The hand of our robot tilts ±125° between two cheeks whose inner faces are 166 mm apart. Where the hand swings, they reach up to 152 mm from the tilt axis. Design the body that tilts. Origin: wrist centre; x along the tilt axis, z toward the tool.

At -x a reducer output drives it: a 60 mm spigot, 4 mm high, and twelve M12 on a 116 mm circle. At +x it runs on an 80 × 110 × 16 mm ball bearing with an 80 × 110 × 10 mm shaft seal outside it. At z = 190 it carries the tool's reducer, with a 160 mm spigot and twelve M8 on a 183 mm circle; that unit's 70 mm nose reaches back to z = 76. Two mitre gears, 78 mm across, mesh at the origin in oil that must be filled and drained.

The housing behind starts 128 mm from the wrist centre, with a half-round nose 142 mm wide along y. Beside each of its two joints the body needs a 6 mm H7 hole on the +y side, for the gauge that sets the encoder's zero. Peak torque about x is 5.25 kN m. 400 a year.

The body is a gearbox and a load-bearing link at once, so it is one ductile iron casting with a cored room: a barrel along x joined to a tube along z.

Its side faces at ±78 mm leave 5 mm to each cheek. The barrel is at most 150 mm across, so its back swings well inside the 128 mm limit. On the driven side a solid wall, 32 mm thick, takes the M12 threads. On the other a 110 mm seat, 28 mm deep, holds bearing and seal together and is ground.

The tube is about 141 mm outside and 95 mm inside, which clears gears and reducer nose. At 5.25 kN m it sees about 24 MPa. The fill and drain holes, M14, sit where bending is highest and may raise that threefold locally, still far below the iron's 320 MPa yield. At the front it widens to 202 mm for the reducer's flange, with an O-ring step in the seat's mouth. It outgrows the 166 mm gap only from z = 156 mm, about 4 mm beyond the cheeks, and at 125° it passes the housing's nose with 16 mm to spare.

CAD program (build123d, mm):

```python
"""Tilting body."""

import math
from collections import namedtuple
from build123d import *

STOCK, DRAFT, LEAD_IN = 4, 1.5, 0.8
PILOT_PLAY = 0.1
TIGHT = 0.02
O_RING_GROOVE = 2.3
PITCH = {3: 0.5, 4: 0.7, 5: 0.8, 6: 1, 8: 1.25, 10: 1.5, 12: 1.75, 14: 1.5, 16: 2, 20: 2.5, 22: 1.5, 24: 3}
TAP_DRILL = {3: 2.5, 4: 3.3, 5: 4.2, 6: 5, 8: 6.8, 10: 8.5, 12: 10.2, 14: 12.5, 16: 14, 20: 17.5, 24: 21}
WAYS = {"+X": ((1, 0, 0), (0, 1, 0)), "-X": ((-1, 0, 0), (0, -1, 0)), "+Y": ((0, 1, 0), (-1, 0, 0)), "-Y": ((0, -1, 0), (1, 0, 0)), "+Z": ((0, 0, 1), (1, 0, 0)), "-Z": ((0, 0, -1), (-1, 0, 0))}
CENTRE = ((0, 0),)


def facing(way, x=0, y=0, z=0):
    """A work plane through a point, looking that way out of the metal."""
    return Plane((x, y, z), x_dir=WAYS[way][1], z_dir=WAYS[way][0])


def polar(radius, angle):
    return radius * math.cos(math.radians(angle)), radius * math.sin(math.radians(angle))


def ring(circle, count, first=None):
    return [polar(circle / 2, (180 / count if first is None else first) + 360 * k / count) for k in range(count)]


def corners(wide, high):
    return [(wide / 2, -high / 2), (wide / 2, high / 2), (-wide / 2, high / 2), (-wide / 2, -high / 2)]


def oblong(wide, high, r, u=0, v=0):
    return [(u + a, v + b, r) for a, b in corners(wide - 2 * r, high - 2 * r)]


def outline(circles):
    """The face inside a band laid anticlockwise round the circles."""
    pairs = list(zip(circles, [*circles[1:], circles[0]]))
    normals = [math.atan2(b[1] - a[1], b[0] - a[0]) - math.acos((a[2] - b[2]) / math.dist(a[:2], b[:2])) for a, b in pairs]
    rim = lambda c, t: Vector(c[0] + c[2] * math.cos(t), c[1] + c[2] * math.sin(t))
    edges = []
    for k, (a, b) in enumerate(pairs):
        sweep = (normals[k] - normals[k - 1]) % math.tau - math.tau * (a[2] < 0)
        edges += [Edge.make_three_point_arc(rim(a, normals[k - 1]), rim(a, normals[k] - sweep / 2), rim(a, normals[k])), Edge.make_line(rim(a, normals[k]), rim(b, normals[k]))]
    return Face(Wire(edges))


def half_section(profile):
    """The sketch of a round piece from (diameter, height) points; a third number rounds that corner."""
    half = Face(Wire.make_polygon([(p[0] / 2, 0, p[1]) for p in profile]))
    for d, z, r in (p for p in profile if len(p) == 3):
        half = half.fillet_2d(r, [half.vertices().sort_by_distance((d / 2, 0, z))[0]])
    return half


def turned(profile, on=Plane.XY):
    return Solid.revolve(half_section(profile), 360, Axis.Z).moved(on.location)


def pair(solid):
    """A solid and its mirror image about x = 0."""
    return [solid, solid.mirror(Plane.YZ)]


def boss(on, d, high, edge=3):
    """A round boss with draft, d across at its top."""
    return turned([(0, 0), (d + 2 * high * math.tan(math.radians(DRAFT)), 0), (d, high, edge), (0, high)], on)


Cut = namedtuple("Cut", "kind on spots d depth inner", defaults=[0])
HOLE_KINDS = ("tooling", "drill", "ream", "tap")


def faced(on, d, inner=0, high=STOCK + 1, spots=CENTRE):
    """A flat face or spot face, d across, cleared to that height above the plane; inner is the opening in its middle."""
    return Cut("face", on, spots, d, high, inner)


def skimmed(on, circles):
    """A flat face that stands free within an outline."""
    return Cut("skim", on, circles, 0, STOCK + 1)


def seat(on, d, depth, cored=0, spots=CENTRE):
    """An H7 bore with a lead-in; cored is the size of the hole before."""
    return Cut("seat", on, spots, d, depth, cored)


def pilot_seat(on, d, *sizes):
    """The seat of a bought unit's spigot. It is too large for the boring head, and is milled oversize by the mill's scatter."""
    return seat(on, d + PILOT_PLAY, *sizes)


def recess(on, d, depth, cored=0, spots=CENTRE):
    return Cut("recess", on, spots, d, depth, cored)


def o_ring_groove(on, d, spots=CENTRE):
    """The step at the mouth of a seat: the flange that closes it presses a 3 mm cord flat by a quarter."""
    return recess(on, d + 8, O_RING_GROOVE, d, spots)


def reamed(on, spots, d, depth):
    return Cut("ream", on, spots, d, depth)


def zero_hole(on, depth=12):
    """One of a pair of 6 H7 holes across a joint. A gauge's pins enter both only at the axis's zero, where the encoder is set"""
    return reamed(on, CENTRE, 6, depth)


def tapped(on, spots, size, depth):
    return Cut("tap", on, spots, size, depth)


def cutter(cut):
    """The profile of the metal that a feature takes away."""
    d, depth = cut.d, cut.depth
    if cut.kind == "face":
        return [(0, 0), (d, 0), (d, depth), (0, depth)]
    if cut.kind == "seat":
        return [(0, -depth), (d, -depth), (d, -LEAD_IN), (d + 2 * LEAD_IN, 0), (0, 0)]
    if cut.kind == "spigot":
        return [(d, -depth), (cut.inner, -depth), (cut.inner, 0), (d - 2 * LEAD_IN, 0), (d, -LEAD_IN)]
    if cut.kind == "recess":
        return [(0, -depth), (d, -depth), (d, 0), (0, 0)]
    if cut.kind in ("drill", "tooling"):
        return [(0, -depth - 0.3 * d), (d, -depth), (d, 0), (0, 0)]
    if cut.kind == "ream":
        return [(0, -depth - 0.3 * (d - 0.3)), (d - 0.3, -depth), (d, -depth), (d, 0), (0, 0)]
    core, deep = TAP_DRILL[d], depth + 3 * PITCH[d]
    return [(0, -deep - 0.3 * core), (core, -deep), (core, -depth), (d, -depth), (d, 0), (0, 0)]


def places(on, spots=CENTRE, lift=0):
    return [on.location * Pos(u, v, lift) for u, v in spots]


def chips(cut):
    if cut.kind in ("skim", "pad"):
        return [Solid.extrude(outline(cut.spots), (0, 0, cut.depth)).moved(cut.on.location)]
    return [turned(cutter(cut), Plane(place)) for place in places(cut.on, cut.spots)]


def machine(cuts):
    """Cuts the features into the part that is being built."""
    holes = [cut for cut in cuts if cut.kind in HOLE_KINDS]
    for batch in filter(None, [*([cut] for cut in cuts if cut.kind not in HOLE_KINDS), holes]):
        add([solid for cut in batch for solid in chips(cut)], mode=Mode.SUBTRACT, clean=False)


def joined(*solids):
    """Bodies joined in turn; (body, radius) blends the corner where it meets what is there."""
    with BuildPart() as part:
        for solid, blend in (entry if isinstance(entry, tuple) else (entry, 0) for entry in solids):
            add(solid, clean=False)
            if blend:
                fillet(part.edges(Select.NEW), blend)
    return part.part


TILT_FACE = 78
BEND_HUB_HOLES = ring(116, 12)
TILT_FRONT = 190
FLANGE_CASE_HOLES = ring(183, 12)
TILT_SEAT = 28
TILT_PLUGS = [facing("+Y", 0, 71, 108), facing("-Y", 0, -71, 108)]  # fill and drain the oil bath of the mitre gears and the tool's reducer
TILT_CUTS = [
    faced(facing("+X", TILT_FACE), 152, 96), seat(facing("+X", TILT_FACE), 110 - TIGHT, TILT_SEAT, 96), skimmed(facing("-X", -TILT_FACE), oblong(150, 150, 20)), seat(facing("-X", -TILT_FACE), 60, 5),
    skimmed(facing("+Z", z=TILT_FRONT), oblong(206, 206, 20)), pilot_seat(facing("+Z", z=TILT_FRONT), 160, 14, 150), o_ring_groove(facing("+Z", z=TILT_FRONT), 160),
    tapped(facing("-X", -TILT_FACE), BEND_HUB_HOLES, 12, 22), tapped(facing("+Z", z=TILT_FRONT), FLANGE_CASE_HOLES, 8, 15),
    *[tapped(on, CENTRE, 14, 29) for on in TILT_PLUGS], zero_hole(facing("+Y", 60, 74)), zero_hole(facing("+Y", 0, 101, TILT_FRONT - 7))]


def tilt_skin():
    return joined(*pair(boss(facing("+X"), 146, TILT_FACE + STOCK)), (turned([(0, 0), (140, 0), (142, 143, 30), (202, 175, 6), (202, TILT_FRONT + STOCK), (0, TILT_FRONT + STOCK)]), 6))


def tilt_rooms():
    return [turned([(0, 0), (80, 0), (100, 140, 40), (150, 172, 6), (150, TILT_FRONT + 50), (0, TILT_FRONT + 50)]), turned([(0, -46), (96, -46, 12), (96, 120), (0, 120)], facing("+X"))]


skin = tilt_skin()
rooms = tilt_rooms()
cuts = TILT_CUTS

with BuildPart() as part:
    add(skin, clean=False)
    for room in rooms:
        add(room, mode=Mode.SUBTRACT, clean=False)
    machine(cuts)

result = part.part
```
